Service staff retune a plasma cleaner from outside its closed box. This part carries their turn from the rear wall to a trimmer capacitor deep inside. Distances run inward from the wall's outer face.

- The wall has a 7 mm hole in line with the trimmer's shaft.
- A brass coupling of 4 mm bore begins at 54 mm. The first 7 mm of its bore are free; the trimmer's shaft fills the rest. An M3 set screw enters from the side, 4 mm into the coupling; at half capacitance that side is up.
- The trimmer needs 20 N mm to turn. Its whole range is 180°, so it must follow the hand closely.
- The coupling may carry RF of 850 V peak, which must not reach the tool.
- Staff use a flat screwdriver and must see where the trimmer stands.
- Nothing may stick out of the wall.
- Each cleaner has two trimmers: 600 parts a year.

The rod has to insulate, so it is plastic. Acetal is stiff for a plastic and turns cleanly. Ground 5 mm rod keeps its skin, and only the ends are machined.

The thick part is 54 mm long and ends level with the wall's outer face, where a screwdriver finds it. At 20 N mm it twists by 20 × 54 / (1000 × 61) = 0.018 rad, or 1°, which is little in a range of 180°.

The inner end is a 3.94 mm spigot, 6.5 mm long, which stays 0.5 mm short of the trimmer's shaft. A flat 1.5 mm from its axis gives the set screw a seat, so the rod cannot slip round. The spigot's play of 0.06 mm lets the outer end move by about 0.6 mm, less than the 1 mm round it in the wall.

The screwdriver's slot is 1.2 × 1.5 mm. A shallow notch on one side shows the trimmer's position.

The model, in build123d:

```python
"""Tuning rod: z = 0 is its shoulder on the coupling, 54 mm inside the wall's outer face; z points outward, y toward the set screw."""

from build123d import *

EDGE = 0.4
SHAFT_BORE, SHAFT_D, SHAFT_FLAT = 4, 3.94, 1.5  # flat: from the axis
COUPLING_L = 14
TUNING_D = 5
TUNING_L = 54
TUNING_SPIGOT = COUPLING_L / 2 - 0.5
TUNING_SLOT_W, TUNING_SLOT_DEEP, TUNING_INDEX_DEEP = 1.2, 1.5, 0.5
DOWN = (Align.CENTER, Align.CENTER, Align.MAX)


def half_section(*points):
    """The outline of a turned piece: corners (r, z), or (r, z, radius) where they are rounded."""
    with BuildSketch(Plane.XZ) as section:
        with BuildLine():
            Polyline(*[point[:2] for point in points], close=True)
        make_face()
        for r, z, *radius in points:
            if any(radius):
                fillet(section.vertices().sort_by_distance((r, z))[0], *radius)
    return section.sketch


def shaft_flat(long):
    """What is cut from a shaft for its set screw, from z = 0 downward."""
    with BuildPart() as flat:
        with Locations((0, SHAFT_FLAT, 0)):
            Box(SHAFT_BORE, SHAFT_BORE, long, align=(Align.CENTER, Align.MIN, Align.MAX))
    return flat.part


r, spigot, flat = TUNING_D / 2, SHAFT_D / 2, shaft_flat(TUNING_SPIGOT)
with BuildPart() as rod:
    revolve(half_section((0, -TUNING_SPIGOT), (spigot - EDGE, -TUNING_SPIGOT), (spigot, EDGE - TUNING_SPIGOT), (spigot, 0),
                         (r, 0), (r, TUNING_L - EDGE), (r - EDGE, TUNING_L), (0, TUNING_L)), Axis.Z)
    with Locations((0, 0, -EDGE)):
        add(flat, mode=Mode.SUBTRACT)
    with Locations((0, 0, TUNING_L)):  # for a screwdriver
        Box(TUNING_D, TUNING_SLOT_W, TUNING_SLOT_DEEP, align=DOWN, mode=Mode.SUBTRACT)
        Box(TUNING_SLOT_W, r, TUNING_INDEX_DEEP, align=(Align.CENTER, Align.MIN, Align.MAX), mode=Mode.SUBTRACT)  # the index points up at half capacitance

result = rod.part
```
